- Job: closes the dry box of an underwater robot and carries its upright pump motor. 30,000 a year.
- Datum: pump axis, at the sealing face; x right, y forward, z up.
- Box below: gasket line 225 x 130 mm, centred at y 38.5. Fourteen screw holes lie outside it. Two bulkheads prop the cover at y 56, from x 21 to 103 on each side.
- Pump motor: 42 mm diameter, 70 mm long, face up at z 50, four M3 on a 31 mm circle, round a centring pilot 12 mm across and 3 mm high. Its 8 mm shaft needs a seal 19 x 7 mm.
- Flow ring above: stands at z 14 on three points, radius 45, at 0, 90 and 180 degrees.
- Three M10 lead sockets at y -11, x -76, 66 and 97.
- Two float blocks, each with a 15.4 mm hole, at x ±76, y 51.
- Speaker, 20 mm, inside at x -92, y 10.
- Pool water at 0.05 MPa. The impeller has 1.1 mm of tip gap, so the motor must stay upright.

Water presses on the sealed area with 0.05 x 225 x 130 = 1,460 N, and the motor's tower must not lean under it. One PC-ABS moulding makes plate and tower together, so the only joints to seal are the gasket, the shaft, the motor's screws and the lead sockets.

The plate is 4 mm thick and 246 x 151 mm, wide enough for the screws outside the gasket. The tower tapers upward so that one core forms its inside, and it ends in the seal's seat.

Two gussets, 23 mm high and 2.8 mm thick, run from the tower at 22 degrees either side of forward. They end at radius 58, over the inner ends of the bulkheads, so the tower leans on a prop and not on the open span of the plate.

Three short posts carry the flow ring, and two hollow 16 mm posts grip the floats. The wall is 3 mm at the lead sockets. A shallow ring under the plate places the speaker. The locating rim under the plate is cut away behind the motor, which would otherwise touch it.

The model, in FreeCAD:

```python
"""Box cover, drawn in the robot's coordinates: the brief's datum lies at x 0, y -119, z 100, and the axes point the same way."""

import math
import FreeCAD as App
import Part
from FreeCAD import Vector


def tan(degrees):
    return math.tan(math.radians(degrees))


def polar(r, degrees):
    return r * math.cos(math.radians(degrees)), r * math.sin(math.radians(degrees))


SIDES = (1, -1)  # right, left; also front, rear
WALL = 3
DRAFT = 0.6
RIB_R = 1.2
ROOT_R = 0.8
SMALL_SCREW_PILOT, SMALL_SCREW_BOSS = 2.3, 6.5
SCREW_CLEAR = 3.9
M3_CLEAR = 3.4
M10_D = 10
PUMP_Y = -119
PUMP_D = 42
PUMP_Z = 150
GUIDE_Z = 114
GUIDE_R = 45
GUIDE_LEGS = (0, 90, 180)
BOX_Y = -80.5
BOX_W = 216
BOX_L = 121
RIM_Z = 100
BOX_R = 3
FLANGE = 15
COVER_T = 4
FACE_T = 4
STAY_ANGLE, STAY_R, STAY_H, STAY_T = 22, 58, 25, 2.8  # two gussets, each way from +y, from the pump's dome to the bulkheads' ends
RIM_SCREWS = [(x, BOX_Y + s * (BOX_L / 2 + 11)) for s in SIDES for x in (-100, -50, 0, 50, 100)] + [(s * (BOX_W / 2 + 11), y) for s in SIDES for y in (-70, -112)]
MOTOR_PILOT = 12
MOTOR_PCD = 31
FACE_SCREWS = [polar(MOTOR_PCD / 2, 45 + 90 * k) for k in range(4)]
SEAL_D, SEAL_W = 19, 7  # rotary shaft seal 8 x 19 x 7
ENTRY_Y, ENTRY_X, ENTRY_WALL = -130, {"panel": -76, "charge": 66, "sonar": 97}, 3
SPEAKER_AT = (-92, -109)
SPEAKER_D = 20
FLOAT_POST_AT = (76, -68)
FLOAT_POST = 16


def box(x0, x1, y0, y1, z0, z1):
    return Part.makeBox(x1 - x0, y1 - y0, z1 - z0, Vector(x0, y0, z0))


def rod(d, z0, z1):
    return Part.makeCylinder(d / 2, z1 - z0, Vector(0, 0, z0))


def peg(d, z0, z1, draft=DRAFT):
    """A round of diameter d at z0 that narrows toward z1."""
    height = abs(z1 - z0)
    return Part.makeCone(d / 2, d / 2 - height * tan(draft), height, Vector(0, 0, z0), Vector(0, 0, 1 if z1 > z0 else -1))


def oblong(w, l, r, z):
    x, y = w / 2 - r, l / 2 - r
    centres = [(x, y), (-x, y), (-x, -y), (x, -y)]
    arcs = [Part.makeCircle(r, Vector(cx, cy, z), Vector(0, 0, 1), 90 * k, 90 * k + 90) for k, (cx, cy) in enumerate(centres)]
    edges = []
    for arc, following in zip(arcs, arcs[1:] + arcs[:1]):
        edges += [arc, Part.makeLine(arc.Vertexes[-1].Point, following.Vertexes[0].Point)]
    return Part.Wire(edges)


def pad(w, l, r, z0, z1, draft=DRAFT):
    """A block with round corners, w by l at z0, that narrows toward z1."""
    inset = abs(z1 - z0) * tan(draft)
    return Part.makeLoft([oblong(w, l, r, z0), oblong(w - 2 * inset, l - 2 * inset, r - inset, z1)], True, True)


def flat_edges(part, z):
    """The edges that lie flat at this height."""
    return [e for e in part.Edges if abs(e.BoundBox.ZMin - z) < 0.05 and abs(e.BoundBox.ZMax - z) < 0.05]


def box_pad(grow, z0, z1, draft=DRAFT):
    return pad(BOX_W + 2 * grow, BOX_L + 2 * grow, BOX_R + grow, z0, z1, draft).translated(Vector(0, BOX_Y, 0))


def seal_boss():
    """Round a motor's shaft, drawn from the motor's face."""
    return peg(SEAL_D + 5.4, FACE_T - 1, FACE_T + SEAL_W + 1)


def seal_bores():
    top = FACE_T + SEAL_W + 1
    seat = [
        rod(MOTOR_PILOT + 0.2, -2, FACE_T),
        rod(SEAL_D, FACE_T, top - 0.8),
        Part.makeCone(SEAL_D / 2, SEAL_D / 2 + 0.4, 0.8, Vector(0, 0, top - 0.8)),
    ]
    return seat + [rod(M3_CLEAR, -2, FACE_T + 1).translated(Vector(x, y, 0)) for x, y in FACE_SCREWS]


PUMP_AT = Vector(0, PUMP_Y, PUMP_Z)
COVER_Z = RIM_Z + COVER_T
ENTRY_AT = [Vector(x, ENTRY_Y, RIM_Z + ENTRY_WALL) for x in ENTRY_X.values()]
GUIDE_SCREWS = [polar(GUIDE_R, angle) for angle in GUIDE_LEGS]


def pump_stay():
    """A gusset along x from the pump's dome. It keeps the dome upright under 5 m of water, so the impeller stays clear of its ring."""
    root, toe = PUMP_D / 2, STAY_R + 1
    points = [(root, -1), (toe, -1), (toe, WALL), (root, STAY_H), (root, -1)]
    profile = Part.Face(Part.makePolygon([Vector(x, -STAY_T, z) for x, z in points]))
    blank = profile.extrude(Vector(0, 2 * STAY_T, 0))
    return blank.common(pad(2 * STAY_R, STAY_T, 1, -1, STAY_H))


stay = pump_stay()
cover = box_pad(FLANGE, RIM_Z, COVER_Z)
spigot = box_pad(0.2, RIM_Z, RIM_Z - 2, 5).cut(box_pad(-1.8, RIM_Z, RIM_Z - 2, -5))
cover = cover.fuse(spigot).removeSplitter()
for s in SIDES:
    gusset = stay.rotated(Vector(0, 0, 0), Vector(0, 0, 1), 90 + s * STAY_ANGLE)
    cover = cover.fuse(gusset.translated(Vector(0, PUMP_Y, COVER_Z)))
cover = cover.removeSplitter()

dome = [peg(PUMP_D + 7.5, FACE_T, RIM_Z - PUMP_Z + 1, -DRAFT), seal_boss()]
cover = cover.fuse([s.translated(PUMP_AT) for s in dome]).removeSplitter()
bores = [peg(PUMP_D + 1, 0, RIM_Z - PUMP_Z - 3, -DRAFT)] + seal_bores()
cover = cover.cut([s.translated(PUMP_AT) for s in bores]).removeSplitter()

# where the gussets meet the dome
roots = [
    e for e in cover.Edges
    if e.CenterOfMass.z > COVER_Z + 1
    and all(v.Z < COVER_Z + STAY_H and PUMP_D / 2 + 3 < math.hypot(v.X, v.Y - PUMP_Y) < PUMP_D / 2 + 5 for v in e.Vertexes)
]
cover = cover.makeFillet(RIB_R, roots)
# the foot of the dome and gussets, without the flange's outline
foot = [e for e in flat_edges(cover, COVER_Z) if e.BoundBox.YMin > PUMP_Y - 30 and e.BoundBox.YMax < PUMP_Y + STAY_R + 2]
cover = cover.makeFillet(COVER_T / 2, foot)
# the dome's ceiling
ceiling = [e for e in flat_edges(cover, PUMP_Z) if e.BoundBox.XLength > PUMP_D - 2]
cover = cover.makeFillet(ROOT_R, ceiling)

cover = cover.cut(box(-16, 16, PUMP_Y - 30, PUMP_Y, RIM_Z - 3, RIM_Z)).removeSplitter()

for x, y in GUIDE_SCREWS:
    at = Vector(x, PUMP_Y + y, 0)
    cover = cover.fuse(peg(SMALL_SCREW_BOSS + 0.5, COVER_Z, GUIDE_Z).translated(at))
    cover = cover.cut(rod(SMALL_SCREW_PILOT, COVER_Z + 1, GUIDE_Z).translated(at))

for at in ENTRY_AT:
    cover = cover.cut([rod(M10_D + 0.3, -ENTRY_WALL, 0).translated(at), rod(M10_D + 5, 0, COVER_T).translated(at)])

for s in SIDES:
    at = Vector(s * FLOAT_POST_AT[0], FLOAT_POST_AT[1], 0)
    cover = cover.fuse(peg(FLOAT_POST, COVER_Z, COVER_Z + 32).translated(at))
    cover = cover.cut(peg(FLOAT_POST - 5, COVER_Z, COVER_Z + 32, -DRAFT).translated(at))

# the speaker lies in the dry, and the closed cover is its sounding board
at = Vector(SPEAKER_AT[0], SPEAKER_AT[1], 0)
cover = cover.fuse(peg(SPEAKER_D + 4, RIM_Z, RIM_Z - 2).translated(at))
cover = cover.cut(peg(SPEAKER_D + 0.3, RIM_Z, RIM_Z - 2, -5).translated(at))

cover = cover.cut([rod(SCREW_CLEAR, RIM_Z, COVER_Z).translated(Vector(x, y, 0)) for x, y in RIM_SCREWS])

result = cover.removeSplitter()
Part.show(result)
```
